Between an air cylinder and the head of a gripper sits a spacer that lines the two up. Datum: centre of its lower face, z up.

Below is the cylinder, 55 mm square, with a 23.94 mm boss that stands 2.5 mm proud and a hole for a 3 mm dowel at (23, 13). Above is the head, also 55 mm square, with a 34 mm socket 3 mm deep and a dowel hole at (-23, -13). Both dowel holes are 7 mm deep.

M6 x 80 screws pass at x ±20.5, y ±20.5. They have 28.2 mm left for this piece and the head's thread together, and the thread needs 12 mm.

A 16 mm rod runs through the middle. Run out, its tip is at z = 27, and a spanner must reach its top 7 mm before the head goes on. The piston can push the head away with 1,260 N. 400 a year.

Two things limit the height. The screws allow at most 16.2 mm, and the spanner needs everything below z = 20. A 16 mm plate with a 2.5 mm register on top ends at 18.5 mm and leaves 12.2 mm of thread in the head.

Each joint gets one round fit and one dowel: the fit centres, the dowel stops it turning. Below, a 24 mm recess takes the cylinder's boss and is 3 mm deep, so the flat faces meet first. Above, the register is 33.94 mm for the 34 mm socket.

The dowels are pressed in here, 6 mm deep in 6.25 mm holes, at opposite corners, and slip into the neighbours, so the stack comes apart easily. The rod has a 17 mm hole, 0.5 mm clear all round; guiding it is the cylinder's task.

It is milled from 6061-T6 bar and hard anodised.

CAD program (CadQuery, mm):

```python
"""Adaptor."""

import cadquery as cq

SQUARE, CORNER = 55, 4.5
ADAPTOR_T = 16
EDGE, LEAD = 0.4, 0.3  # broken edges, and the lead-in of small holes
CLEAR = {3: 3.4, 4: 4.5, 5: 5.5, 6: 6.6, 8: 9}
PRESS = -0.02
PEG_D = 3
PEG_L = 12
PEG_SEAT = PEG_L / 2  # each is pressed in by half its length
PEG_FLOOR = PEG_SEAT + 0.25  # there its chamfer stops on the step that the reamer leaves 0.5 above the floor
CLOCK = (23, 13)  # one of them clocks each joint of the adaptor, here or opposite
TIE_PITCH = 41
PILOT_D, PILOT_H, PILOT_SINK, PILOT_PLAY, ROD_WAY = 24, 2.5, 3, 0.06, 17
REGISTER_D = 34  # centres the head on the adaptor
TIES = [(i * TIE_PITCH / 2, j * TIE_PITCH / 2) for i, j in ((1, 1), (-1, 1), (-1, -1), (1, -1))]
HEAD_CLOCK = (-CLOCK[0], -CLOCK[1])
DOWN = cq.Workplane(cq.Plane(origin=(0, 0, 0), xDir=(1, 0, 0), normal=(0, 0, -1)))  # its y runs along -y
TOP = cq.Workplane("XY", origin=(0, 0, ADAPTOR_T))


def sunk(part, plane, points, d, depth=None):
    """A hole with a lead-in at each point of the plane."""
    return part.copyWorkplane(plane).pushPoints(points).cskHole(d, d + 2 * LEAD, 90, depth)


adaptor = (
    cq.Workplane("XY")
    .rect(SQUARE, SQUARE)
    .extrude(ADAPTOR_T)
    .edges("|Z")
    .chamfer(CORNER)
    .faces("|Z")
    .edges()
    .chamfer(EDGE)
    .copyWorkplane(TOP)
    .circle((REGISTER_D - PILOT_PLAY) / 2)
    .extrude(PILOT_H)
    .faces(">Z")
    .edges()
    .chamfer(EDGE)
)
adaptor = (
    adaptor.copyWorkplane(DOWN)
    .circle(PILOT_D / 2)
    .cutBlind(-PILOT_SINK)
    .faces("<Z")
    .edges("%CIRCLE")
    .chamfer(EDGE)
    .copyWorkplane(DOWN)
    .hole(ROD_WAY)
)
adaptor = sunk(adaptor, DOWN, TIES, CLEAR[6])
adaptor = sunk(adaptor, DOWN, [(CLOCK[0], -CLOCK[1])], PEG_D + PRESS, PEG_FLOOR)
adaptor = sunk(adaptor, TOP, [HEAD_CLOCK], PEG_D + PRESS, PEG_FLOOR)

result = adaptor
```
